Between a live copper block and a spring-loaded steel washer in a welding torch, something has to carry the spring's force and stop the current. That is this piece.

From the block's front face, forward, in mm: the block is 32 across with a socket of 18, and two flats cut it to 27 across. The steel washer, 37.5 outside and 19.5 inside, begins at 4. An insulating bush with a 32 bore surrounds the gap up to 3. The neck's plug, 17.96 across, slides through the middle whenever the neck is changed.

The spring gives 5.2 kN as fitted, and 6.7 kN once another 0.2 mm has pressed it flat. This thickness is one of the seven lengths that set it, so hold it within 0.05. All seven at their limits add up to 0.35 mm, and then the four M5 flange screws, at 5 N m each, press straight through the flat spring with about 20 kN. The block is at 40 V and gets warm. Make 600 a year.

The piece works in compression and must hold its thickness when warm. A soft plastic would creep and let the spring relax, so I use phenolic laminate. Less the flats and chamfers, the block's face gives it about 420 mm² of support, and 6.7 kN makes about 16 MPa on average, which is light for laminate. The screws' 20 kN would make about 48 MPa, under which a warm laminate tube may creep. So where the lengths come out long, the steel washer must be faced down until the flange closes before the spring is flat.

It is a plain ring, turned from tube and parted off at 4 mm ± 0.05. The outside is 31.8 mm, so it drops into the bush without play to speak of. The bore is 18.5 mm, which clears the plug by about 0.3 mm a side.

The front edge of the bore has a 0.5 mm chamfer, and the front outer edge one of 0.3. The rear edges stay sharp and keep the full face on the block.

CAD program (CadQuery, mm):

```python
"""Base washer. z points forward, and the block's front face lies at z = 130."""

import cadquery as cq

BREAK = 0.5
BLOCK_D = 32
BLOCK_FRONT = 130
WASHER_T = 4
SOCKET_D = 18

outside, bore = BLOCK_D - 0.2, SOCKET_D + 0.5

washer = (
    cq.Workplane("XY", origin=(0, 0, BLOCK_FRONT))
    .circle(outside / 2)
    .circle(bore / 2)
    .extrude(WASHER_T)
    .faces(">Z")
    .edges(cq.selectors.RadiusNthSelector(1))
    .chamfer(0.3)
    .faces(">Z")
    .edges(cq.selectors.RadiusNthSelector(0))
    .chamfer(BREAK)
)

result = washer
```
